A 2 mm sheet guard hangs at the rear of a climbing robot's drive unit, and between the unit's two side plates its upper edge has nothing to hold it. This part sits behind that edge and gives its three M4 screws something to bite on. The screws are in one row, at the middle and 26.5 mm either side. The guard's edge is 13 mm above the row, and the edge of the cover above it is 14 mm up, its inner face in line with the guard's. The side plates' inner faces stand 48 mm either side of the middle. Spray and grit hit the joint from outside, and the guard comes off for service. 100 a year.

The guard's sheet is too thin to hold a thread, and nobody can reach a loose nut behind it. A tapped strip solves both. I laser-cut it from 3 mm 304 stainless and tap three M4 holes, which gives about four turns of thread in a metal that stands repeated removal and wet grit.

It is 24 mm wide, set off-centre: 6 mm below the screw row and 18 above. The upper part laps 4 mm behind the cover's edge, so the 1 mm slot between guard and cover has metal behind it, and the two edges stay in line.

The length is 66 mm, 6.5 past each outer screw. That leaves 15 mm to each side plate, where the slot stays open. I accept this for a splash guard. The corners are rounded at 2 mm.

The part in CadQuery (millimetres):

```python
"""Guard strip."""

import cadquery as cq

GUARD_TOP_SCREWS = (-26.5, 0, 26.5)
GUARD_STRIP = (66, 24, 3)  # behind them


def make_guard_strip():
    # Takes the guard's top row of screws, and laps behind the cover's edge
    length, width, t = GUARD_STRIP
    screw = 4
    return (
        cq.Workplane("XY")
        .center(0, width / 2 - 6)
        .rect(length, width)
        .extrude(t)
        .edges("|Z")
        .fillet(2)
        .copyWorkplane(cq.Workplane("XY", origin=(0, 0, t)))
        .pushPoints([(y, 0) for y in GUARD_TOP_SCREWS])
        .hole(screw)
    )


result = make_guard_strip()
```
